- 1,000 a year are needed of a rigid piece that sits inside the hollow root of a silicone gripper finger and clamps it into a metal collar.
- Depths run inward from the collar's mouth; heights from the gripping plane.
- Collar: pocket 39.7 × 23.7 mm, centred at height 17.25, corners 10.1 mm (back) and 5.1 mm (gripping side), floor at depth 9. Behind it, an air room of 32.5 × 16.5 mm ends in a flat seat at depth 15.5.
- Finger: 1.8 mm of rubber must remain between this piece and the pocket's sides, from the mouth inward. An end lip, 2.5 mm thick with an opening of 32.1 × 16.1 mm, must be squeezed to 2 mm on the pocket's floor. This piece goes in through that opening.
- Two M4 screws at ±9.5 mm from centre, height 18, reach in to depth 6.5 and pull 1,875 N each.
- All the finger's air passes through, fed by a 4 mm hole.
- Air pulls the root outward with up to 113 N.

This piece sets the lip's squeeze, so it must stop on metal. Its face under the lip lies at depth 7, and two 8 mm bosses rise 8.5 mm from there to the collar's seat. The lip is left 2 mm, however hard the screws pull.

Subtracting 1.8 mm of rubber all round the pocket gives a plug of 36.1 × 20.1 mm. That is larger than the lip's opening, so a nose tapered at 30° starts at the opening's own size and spreads the lip. The edge under the lip is rounded to 1 mm, and tumbling blunts the rest, so that they don't cut the silicone.

I mill it from 6061-T6 in two set-ups and anodise it; the shape needs no tool of its own. The plug is hollowed to a 2.5 mm plate, which saves weight and leaves room for air. An 8 mm hole in the plate has four times the area of the feed.

The M4 threads run through boss and plate, 11 mm in all. The screws fill 9 mm, more than twice their diameter.

The model, in build123d:

```python
"""Root insert. Lies under the finger's lip; its two tapped bosses stand out of the root"""

import functools
import math
from build123d import *

ROOT_W, ROOT_Z0, ROOT_Z1 = 40.5, 5, 29.5
ROOT_BACK_R, ROOT_GRIP_R = 10.5, 5.5
ROOT_MID = (ROOT_Z0 + ROOT_Z1) / 2
BEAD = 0.4
SEAT_WALL = 1.8
UNDERCUT = 2
LIP_FITTED = 2
POCKET_INSET = BEAD  # these three are measured inward from the root's outline
PLUG_INSET = POCKET_INSET + SEAT_WALL
LIP_INSET = PLUG_INSET + UNDERCUT
COLLAR_LENGTH = 18.5
POCKET_DEPTH, END_WALL = 9, 3
CORNER_R = 4.5
BREAK = 0.3
SCREW_Y, SCREW_Z = 9.5, 18
THREAD_D = 4
SCREWS = [(side * SCREW_Y, SCREW_Z) for side in (1, -1)]
PLATE_T, PLATE_R, PLATE_AIR_D = 2.5, 1, 8
NOSE_ANGLE, NOSE_RIM = 30, 1  # the nose is as small as the lip's opening
BOSS_D = 8
NOSE_LENGTH = UNDERCUT / math.tan(math.radians(NOSE_ANGLE))
PLATE_TOP = POCKET_DEPTH - LIP_FITTED
PLATE_FACE = PLATE_TOP - PLATE_T
BOSS_SEAT = COLLAR_LENGTH - END_WALL
BOSS_H = BOSS_SEAT - PLATE_TOP


def across(x):
    return Plane.YZ.offset(x)


def root_outline(grow=0, least_r=0):
    """The root's section, grown or shrunk all round."""
    with BuildSketch() as outline:
        with Locations((0, ROOT_MID)):
            Rectangle(ROOT_W + 2 * grow, ROOT_Z1 - ROOT_Z0 + 2 * grow)
        fillet(outline.vertices().group_by(Axis.Y)[-1], max(ROOT_BACK_R + grow, least_r))
        fillet(outline.vertices().group_by(Axis.Y)[0], max(ROOT_GRIP_R + grow, least_r))
    return outline.sketch


@functools.cache
def insert_plug():
    """The outside of the insert's plug, which is also the shape of its groove in the finger"""
    with BuildPart() as plug:
        extrude(across(0) * root_outline(-PLUG_INSET), PLATE_TOP)
        fillet(plug.faces().sort_by(Axis.X)[-1].edges(), PLATE_R)
        extrude(plug.faces().sort_by(Axis.X)[0], NOSE_LENGTH, taper=NOSE_ANGLE)
    return plug.part


with BuildPart() as insert:
    add(insert_plug())
    extrude(across(-NOSE_LENGTH) * root_outline(-LIP_INSET - NOSE_RIM, CORNER_R), NOSE_LENGTH + PLATE_FACE, mode=Mode.SUBTRACT)
    with BuildSketch(across(PLATE_TOP)), Locations(*SCREWS):
        Circle(BOSS_D / 2)
    extrude(amount=BOSS_H)
    chamfer(insert.edges().group_by(Axis.X)[-1], BREAK)
    with Locations(across(BOSS_SEAT)), Locations(*SCREWS):
        CounterSinkHole(THREAD_D / 2, THREAD_D / 2 + BREAK, BOSS_H + PLATE_T, 90)
    with Locations(across(PLATE_TOP)), Locations((0, ROOT_MID)):
        Hole(PLATE_AIR_D / 2, PLATE_T)

result = insert.part
```
